Pilots film their flights with a small action camera on the quadcopter's nose. They push it in from the left before a flight and take it out afterwards, without tools.

- Camera: 60 g, 49 mm high, 27 to 28 mm deep. Seen from behind, its lens housing stands out of the front left of the middle, from 16 to 49 mm above its base. A front screen right of the middle, 13 to 43 mm up, must stay visible.
- It leans back 22°, as the craft flies nose down.
- It presses with 7 N at full thrust.
- Below is an upright fin on the craft's middle line, 4.8 mm thick and 30 mm long at its root. It rises 18 mm above the roof at the front and slopes down to 11.5 mm at the rear, from a foot 2.8 mm thick.
- Two M3 cross bolts pass through the fin 8.2 mm above the roof, 19.8 mm apart.
- Needed: 9 a year.

I make the holder a band open at both sides, 31.2 mm wide with 2 mm walls, so the camera slides in from the left. Notches in the front free lens and screen. The bar left between them stops the lens housing and sets the depth of insertion.

It is printed in PA12 on its side, so that the layers run round the band and bending doesn't pull them apart.

Inside it is 49 mm high and 28 mm deep. A ramped rib on the rear wall, 1.4 mm high, springs that wall by 0.4 to 1.4 mm and grips cameras of 27 to 28 mm. The strain is about 12 × 1.4 × 2 / 49² = 1.4%, which nylon stands. The height has no play, so a first print must be tried with a camera.

Two cheeks, 24 mm wide in all, straddle the fin with 0.2 mm of play a side, and the bolts clamp them. The mouths are chamfered as a lead-in.

CAD program (CadQuery, mm):

```python
"""Camera holder. An open-sided band on two cheeks that clasp the base's fin. An action camera 49 high and 27 to 28 deep slides in from the left until its lens housing meets the bar.
Drawn in its place on the craft: the roof is at z = 31, the middle line at x = 0, the nose points to -y and the craft's left is +x."""

from math import cos, radians, sin
import cadquery as cq

PLATE_T = 2
STANDOFF_L = 25
Z_BOTTOM = 2
Z_ARM = Z_BOTTOM + PLATE_T
Z_TOP = Z_ARM + STANDOFF_L
Z_ROOF = Z_TOP + PLATE_T
M3_PRINTED = 3.4
PRINT_PLAY = 0.2
BASE_T = 2.8
BOLTS = [(-56.5, 39.2), (-36.7, 39.2)]  # y, z
FIN_W = 4.8
FIN_SLOT = [(-68, Z_ROOF), (-30, Z_ROOF), (-30, 48), (-56, 50), (-68, 50)]
CHEEK_W, CHEEKS = 24, [(-64, 55, 0), (-60, 46, 4), (-63.4, 39, 6), (-59.4, Z_ROOF + BASE_T + PRINT_PLAY, 2), (-32.6, Z_ROOF + BASE_T + PRINT_PLAY, 3), (-32.6, 41, 3), (-37, 45, 0)]
BAND_CORNER, BAND_LEAN = (-65.6, 55), 22  # lower front edge: y, z
BAND_W, BAND_H, BAND_DEPTH, BAND_WALL, BAND_R = 31.2, 53, 32, 2, 2.8
SCREEN_NOTCH = (-3.5, 14.6, 45.5, 1)  # inner edge, bottom, top, corner radius
LENS_NOTCH = (0.8, 17.5, BAND_H - BAND_WALL, 5)
LIP_R, LIP_AT = 1.3, 47.2
BAND_EDGE = 0.6  # chamfer round the notches and the mouths
GRIP_AT, GRIP_H, GRIP_L, GRIP_W, GRIP_RAMP, GRIP_FLANK = 28.5, 1.4, 2, 16, 6, 1.5


def rounded(width, height, r, centre):
    """A rectangle with rounded corners about a point."""
    return cq.Sketch().rect(width, height).vertices().fillet(r).moved(cq.Location(centre))


def polar(radius, angle):
    return radius * cos(radians(angle)), radius * sin(radians(angle))


ACROSS = "YZ"  # side outlines: y and z

side = cq.Plane((0, *BAND_CORNER), (0, *polar(1, -BAND_LEAN)), (1, 0, 0))
front = cq.Plane((0, *BAND_CORNER), (1, 0, 0), (0, *polar(1, 180 - BAND_LEAN)))

holder = (
    cq.Workplane(ACROSS, origin=(-CHEEK_W / 2, 0, 0))
    .polyline([(y, z) for y, z, r in CHEEKS])
    .close()
    .extrude(CHEEK_W)
)
for y, z, r in CHEEKS:
    if r:
        holder = holder.edges(cq.selectors.NearestToPointSelector((0, y, z))).fillet(r)
holder = holder.cut(cq.Workplane(ACROSS).polyline(FIN_SLOT).close().extrude(FIN_W / 2 + PRINT_PLAY, both=True))

band = (
    cq.Workplane(side)
    .box(BAND_DEPTH, BAND_H, BAND_W, centered=(False, False, True))
    .edges("|X")
    .fillet(BAND_R)
)
# a bead stiffens the lip over the screen
bead = cq.Workplane(side).pushPoints([(LIP_R - 0.8, LIP_AT)]).circle(LIP_R).extrude(BAND_W / 2, both=True)
inside = (
    cq.Workplane(side)
    .pushPoints([(BAND_WALL, BAND_WALL)])
    .box(BAND_DEPTH - 2 * BAND_WALL, BAND_H - 2 * BAND_WALL, 2 * BAND_W, centered=(False, False, True))
    .edges("|X")
    .fillet(BAND_R - BAND_WALL / 2)
)
holder = holder.union(band).union(bead).cut(inside)

for way in (1, -1):  # lead-in at both mouths
    sections = [
        rounded(
            BAND_DEPTH - 2 * (BAND_WALL - grow),
            BAND_H - 2 * (BAND_WALL - grow),
            BAND_R - BAND_WALL / 2 + grow,
            (BAND_DEPTH / 2, BAND_H / 2, way * depth),
        )
        for depth, grow in ((BAND_W / 2 - BAND_EDGE, 0), (BAND_W / 2, BAND_EDGE))
    ]
    holder = holder.cut(cq.Workplane(side).placeSketch(*sections).loft())

sections = [
    rounded(width, length, length / 3, (0, GRIP_AT, BAND_WALL - BAND_DEPTH + rise))
    for rise, width, length in ((0, GRIP_W + 2 * GRIP_RAMP, GRIP_L + 2 * GRIP_FLANK), (GRIP_H, GRIP_W, GRIP_L))
]
holder = holder.union(cq.Workplane(front).placeSketch(*sections).loft())

for way, (edge, low, high, r) in ((-1, SCREEN_NOTCH), (1, LENS_NOTCH)):
    sections = [
        rounded(
            BAND_W + 2 * grow,
            high - low + 2 * grow,
            r + grow,
            (edge + way * BAND_W / 2, (low + high) / 2, depth),
        )
        for depth, grow in ((LIP_R, BAND_EDGE), (0, BAND_EDGE), (-BAND_EDGE, 0), (-BAND_WALL - BAND_R, 0))
    ]
    holder = holder.cut(cq.Workplane(front).placeSketch(*sections).loft(ruled=True))

holder = holder.cut(cq.Workplane(ACROSS).pushPoints(BOLTS).circle(M3_PRINTED / 2).extrude(CHEEK_W, both=True))

result = holder
```
